The fork is the fixed half of a drone arm's folding joint. Datum: x outward along the arm's axis, z up, with the vertical hinge pin at x 0, y 25.

- An 80 mm ground tube comes from inboard and ends at x −49. An M6 screw from below pins it at x −100. A clip occupies it inboard of x −123.5.
- The 16 mm pin measures 112.85 under its head. A washer and screw close its other end.
- The moving half turns between z ±44 and reaches y −44. Spread, its lug, 28.5 high, must butt at x 56.1 near y −48. Folded 135 degrees toward +y, its flank, 44 from its own axis, needs a stop.
- An M8 latch bolt lies along y −65, z 0, with nuts at x 18 and 27. The latch's lever, 40 high, turns on the moving half's lug at x 68, y −65. It closes over the bolt and nuts with its cheeks 30 apart and its floor at y −77, and must pass the fork's tip as the arm folds.
- Four 9 mm leads and a signal lead pass through.

Thrust is 2.1 kN upward, 691 mm outboard of the pin. Outdoor use; 2000 a year.

Thrust puts 2.1 × 0.691 = 1.45 kN m into the joint. The two plates bear on the pin about 100 mm apart, so each takes some 14.5 kN.

A hollow shape with a tube socket, plates and a cable passage suits A356 poured in a gravity die round a sand core, then heat treated to T6. The socket is bored 80.2 mm over 74 mm for bonding.

The plates are about 9 mm thick, pocketed from outside between 3.5 mm ribs, most of which run to the pin's bosses. Four stays carry the bending from the flange into the thin sleeve. A wall on the latch side joins the plates, and its notch edge is the stop for the spread arm. A bevel on the flange stops the folded one.

I mill the inner pads to ±44.15, for 0.15 mm of play a side, and face the bosses 113 mm apart. The screw draws the plates in by 0.15 mm and then seats on the pin, so it can't jam the hinge.

CAD program (CadQuery, mm):

```python
"""Fork."""

import math
import cadquery as cq


def sin(degrees):
    return math.sin(math.radians(degrees))


def cos(degrees):
    return math.cos(math.radians(degrees))


def tan(degrees):
    return math.tan(math.radians(degrees))


DRAFT = 1
LEAD = 0.8  # lead-in chamfers
CAST_STOCK, CAST_DRAFT, ROOT_R, CORE_PRINT = 1, 1.5, 1.5, 25  # of the gravity die castings
BOND_BORE = 80.2  # the tubes are ground to 80 +0/-0.1 and bonded in every seat
TUBE_D = 80
HINGE_Y = 25
FOLD = 135
SLEEVE_D = 87
FORK_SLEEVE, FORK_FLANGE, FORK_TIP = -123, (-53, -45), 79
FORK_Y, FORK_TOP, FORK_EDGE_R, FORK_NIP = (-50.5, 47.5), 54.5, (17, 5), 13
FORK_SEAT, FORK_PASSAGE = -49, 74
FORK_GAP = 45.2  # the cast plates and wall from the arm's axis
FORK_PAD_Y, FORK_PAD_Z, FORK_PAD_R = (12, 38), 44.15, 5  # the hinge's screw draws them in until it seats on the pin
FORK_POCKET, FORK_ROOT_POCKET, FORK_FIELD, FORK_RIB = 6, 2, ((-44, -33), (74, 40)), 3.5  # the pockets between boss and flange are the shallow ones
FORK_BOSS_D, FORK_BOSS_TOP, FORK_EYE_R = 32, 56.5, 19  # both bosses are faced to size
FORK_RIBS = [((-50, -8), (42, -8)), ((-50, 25), (76, 25)), ((0, -44), (0, 25)), ((0, 25), (77, -35)), ((0, 25), (-50, -12)), ((42, -8), (42, 42))]
FORK_WALL_HOLES, FORK_WALL_HOLE_D = (24, 30), 4
FORK_STAYS, FORK_STAY_X, FORK_STAY_BLEND = ((-29, -23), (18, 32)), -121, (14, 6)  # the pair behind the pin carries the arm's bending, and widens into the flange
PIN_D = 16
PIN_CORE_D = 13.5
KNUCKLE_W = 44
LOCK_X, LOCK_BOSS_D, LOCK_BOSS_Z = (-100, 100), 14, 48  # a screw under the sleeve, at the first x, pins the tube
LATCH_Y = -65
LEVER_X = 68
LUG_R = 11.9
NOTCH_H = 47
LINK_LUG_X, LINK_LUG_Y, LINK_LUG_H, LINK_LUG_BLEND, LINK_HOLE = (18, 27), -73.5, 28, 5, 8.4
SIDES = (1, -1)
FAR = 400  # longer than any moulding or casting


def mirrored(half):
    """An outline from its half on the positive side of the first axis."""
    return [*half, *[(-a, b) for a, b in reversed(half)]]


def mirrored_across(half):
    """An outline from its half on the positive side of the second axis."""
    return [*half, *[(a, -b) for a, b in reversed(half)]]


def bore(origin, direction, d, depth):
    return cq.Workplane(cq.Plane(origin=origin, normal=direction)).circle(d / 2).extrude(depth)


def turned(profile, plane="XY"):
    """A solid of revolution from (along, radius) points, closed on its axis."""
    points = [(profile[0][0], 0), *profile, (profile[-1][0], 0)]
    return cq.Workplane(plane).polyline(points).close().revolve(360, (0, 0, 0), (1, 0, 0))


def lock_boss(x):
    plane = cq.Plane(origin=(x, 0, -TUBE_D / 2 + 2), xDir=(1, 0, 0), normal=(0, 0, -1))
    return cq.Workplane(plane).circle(LOCK_BOSS_D / 2).extrude(LOCK_BOSS_Z - TUBE_D / 2 + 2, taper=3 * DRAFT)


FOLD_STOP = (-(KNUCKLE_W - HINGE_Y) * sin(FOLD), (KNUCKLE_W - HINGE_Y) * cos(FOLD) + HINGE_Y)


def sand_socket(mouth, seat):
    """The sand core for a tube socket, (along, radius) from its seat to its print, with stock for boring."""
    way, r = math.copysign(1, mouth - seat), BOND_BORE / 2 - CAST_STOCK
    return [(seat, r), (mouth - way * (LEAD + CAST_STOCK), r), (mouth, r + LEAD + CAST_STOCK), (mouth + way * CORE_PRINT, r + LEAD + CAST_STOCK)]


def fork_core():
    """The socket, the cable passage and the room between the fork's plates, which opens toward the arm's tip."""
    root, end = FORK_FLANGE[1], FORK_TIP + CORE_PRINT
    core = (
        cq.Workplane("YZ", origin=(root, 0.25 * FORK_GAP, 0))
        .rect(2.5 * FORK_GAP, 2 * FORK_GAP)
        .extrude(end - root)
        .edges("|X")
        .fillet(3)
    )
    for s in SIDES:  # pads with stock for milling
        low = FORK_PAD_Z - CAST_STOCK
        pad = (
            cq.Workplane("YZ", origin=(root, sum(FORK_PAD_Y) / 2, s * (low + FORK_TOP) / 2))
            .rect(FORK_PAD_Y[1] - FORK_PAD_Y[0], FORK_TOP - low)
            .extrude(end - root)
        )
        core = core.cut(pad)
    # the folded knuckle stops on this bevel
    reach = FOLD_STOP[0] + FOLD_STOP[1]
    bevel = (
        cq.Workplane("XY", origin=(0, 0, -FORK_GAP))
        .polyline([(root, reach - root), (root, FORK_Y[1] + 4), (reach - FORK_Y[1] - 4, FORK_Y[1] + 4)])
        .close()
        .extrude(2 * FORK_GAP)
    )
    # the knuckle's lug butts in this notch
    notch = (
        cq.Workplane("YZ", origin=(LEVER_X - LUG_R, FORK_Y[0], 0))
        .rect(20, NOTCH_H)
        .extrude(end - LEVER_X + LUG_R)
    )
    socket = turned([(root, FORK_PASSAGE / 2), (FORK_SEAT, FORK_PASSAGE / 2), *sand_socket(FORK_SLEEVE, FORK_SEAT)])
    return core.union(bevel).union(notch).union(socket)


def fork_pockets():
    (x0, y0), (x1, y1) = FORK_FIELD
    top = cq.Workplane("XY", origin=(0, 0, FORK_TOP))
    field = (
        cq.Workplane("XY", origin=(0, 0, FORK_TOP))
        .polyline([(x0, y0), (x1, y0), (x1, y1 - 9), (x1 - 9, y1), (x0, y1)])
        .close()
        .extrude(1)
    )
    for a, b in FORK_RIBS:
        dx, dy = b[0] - a[0], b[1] - a[1]
        rib = (
            cq.Workplane("XY", origin=(0, 0, FORK_TOP))
            .rect(math.hypot(dx, dy), FORK_RIB)
            .extrude(1)
            .rotate((0, 0, 0), (0, 0, 1), math.degrees(math.atan2(dy, dx)))
            .translate(((a[0] + b[0]) / 2, (a[1] + b[1]) / 2, 0))
        )
        field = field.cut(rib)
    field = field.cut(bore((0, HINGE_Y, FORK_TOP), (0, 0, 1), 2 * FORK_EYE_R, 1))

    pockets = []
    for face in field.faces("<Z").vals():
        if face.Area() <= 80:
            continue
        at_root = face.Center().x < 0 < face.Center().y
        outline = face.outerWire().offset2D(-2.2, "intersection")[0].offset2D(2.2)[0]
        pocket = (
            top.newObject([outline])
            .toPending()
            .extrude(-(FORK_ROOT_POCKET if at_root else FORK_POCKET), combine=False, taper=4 * DRAFT)
            .faces("<Z")
            .edges()
            .fillet(ROOT_R)
        )
        pockets.extend(pocket.solids().vals())
    return cq.Workplane(obj=cq.Compound.makeCompound(pockets))


def fork_stays():
    back, lean = FORK_FLANGE[0], FORK_TOP * tan(CAST_DRAFT)
    side = (
        cq.Workplane("XZ", origin=(0, SLEEVE_D, 0))
        .polyline(mirrored_across([(back + 3, FORK_TOP - 0.5), (back - 3, FORK_TOP - 0.5), (FORK_STAY_X, 28)]))
        .close()
        .extrude(2 * SLEEVE_D)
    )
    start, end = FORK_STAY_X - 5, back + 8
    y0, y1 = FORK_STAYS[0]
    plain = (
        cq.Workplane("XY", origin=((start + end) / 2, (y0 + y1) / 2, 0))
        .rect(end - start, y1 - y0 + 2 * lean)
        .extrude(FORK_TOP, taper=CAST_DRAFT)
        .mirror("XY", union=True)
    )
    (y0, y1), (long, wide) = FORK_STAYS[1], FORK_STAY_BLEND
    half = (y1 - y0) / 2
    blended = (
        cq.Workplane("XY", origin=(0, (y0 + y1) / 2, 0))
        .polyline(mirrored_across([
            (start, half + lean),
            (back - long + lean * long / wide, half + lean),
            (end, half + wide * (long + 8) / long),
        ]))
        .close()
        .extrude(FORK_TOP, taper=CAST_DRAFT)
        .mirror("XY", union=True)
    )
    return side.intersect(plain), side.intersect(blended)


def fork_casting():
    back = FORK_FLANGE[0]
    fork = (
        cq.Workplane("XY")
        .polyline([(back, FORK_Y[0]), (FORK_TIP, FORK_Y[0]), (FORK_TIP, FORK_Y[1] - FORK_NIP), (FORK_TIP - FORK_NIP, FORK_Y[1]), (back, FORK_Y[1])])
        .close()
        .extrude(FORK_TOP, taper=CAST_DRAFT)
        .faces(">Z").edges("<Y").fillet(FORK_EDGE_R[0])
        .faces(">Z").edges(">Y").fillet(FORK_EDGE_R[1])
    )
    fork = fork.union(fork.mirror("XY"))
    fork = fork.union(turned([(FORK_SLEEVE, SLEEVE_D / 2), (back - 2 * ROOT_R, SLEEVE_D / 2), (back + 2, SLEEVE_D / 2 + 2.5)]))
    for stay in fork_stays():
        fork = fork.union(stay)
    fork = fork.union(lock_boss(LOCK_X[0]))

    half = (LINK_LUG_X[1] - LINK_LUG_X[0]) / 2
    lug = (
        cq.Workplane("XY", origin=(sum(LINK_LUG_X) / 2, 0, 0))
        .polyline(mirrored([(half, LINK_LUG_Y - CAST_STOCK), (half, FORK_Y[0] - LINK_LUG_BLEND), (half + LINK_LUG_BLEND + 2, FORK_Y[0] + 2)]))
        .close()
        .extrude(LINK_LUG_H / 2, taper=CAST_DRAFT)
        .mirror("XY", union=True)
    )
    fork = fork.union(lug)

    pockets = fork_pockets()
    fork = fork.cut(pockets).cut(pockets.mirror("XY"))

    top = FORK_BOSS_TOP + CAST_STOCK
    for s in SIDES:
        boss = turned([(s * (FORK_TOP - 1), FORK_BOSS_D / 2), (s * top, FORK_BOSS_D / 2 - 0.3)], "ZX")
        pin_core = turned([(s * 40, PIN_CORE_D / 2 - 0.8), (s * (FORK_BOSS_TOP - 2), PIN_CORE_D / 2), (s * top, PIN_CORE_D / 2 + 3)], "ZX")
        fork = fork.union(boss.translate((0, HINGE_Y, 0))).cut(pin_core.translate((0, HINGE_Y, 0)))
    return fork.cut(fork_core())


FORK_PAD_X = FORK_FLANGE[1] + 0.5

fork = fork_casting()
fork = fork.cut(cq.Workplane("XY").box(FAR, FAR, FAR).translate((0, LINK_LUG_Y - FAR / 2, 0)))
fork = fork.cut(bore((FORK_SLEEVE, 0, 0), (1, 0, 0), BOND_BORE, FORK_SEAT - FORK_SLEEVE))

milled = (
    cq.Workplane("XZ", origin=(FORK_PAD_X + FAR / 2, FORK_PAD_Y[0] - 1, 0))
    .rect(FAR, 2 * FORK_PAD_Z)
    .extrude(-FORK_Y[1])
    .edges("|Y")
    .fillet(FORK_PAD_R)
)
fork = fork.cut(milled)

fork = fork.cut(bore((0, HINGE_Y, -FAR / 2), (0, 0, 1), PIN_D, FAR))
for s in SIDES:
    fork = fork.cut(bore((0, HINGE_Y, s * FORK_BOSS_TOP), (0, 0, s), FORK_BOSS_D, CAST_STOCK))
    fork = fork.cut(bore((FORK_WALL_HOLES[0], FORK_Y[0], s * FORK_WALL_HOLES[1]), (0, 1, 0), FORK_WALL_HOLE_D, -FORK_Y[0] - FORK_GAP))
fork = fork.cut(bore((LINK_LUG_X[0] - 1, LATCH_Y, 0), (1, 0, 0), LINK_HOLE, LINK_LUG_X[1] - LINK_LUG_X[0] + 2))
fork = fork.cut(bore((LOCK_X[0], 0, 0), (0, 0, -1), 6, LOCK_BOSS_Z))

result = fork
```
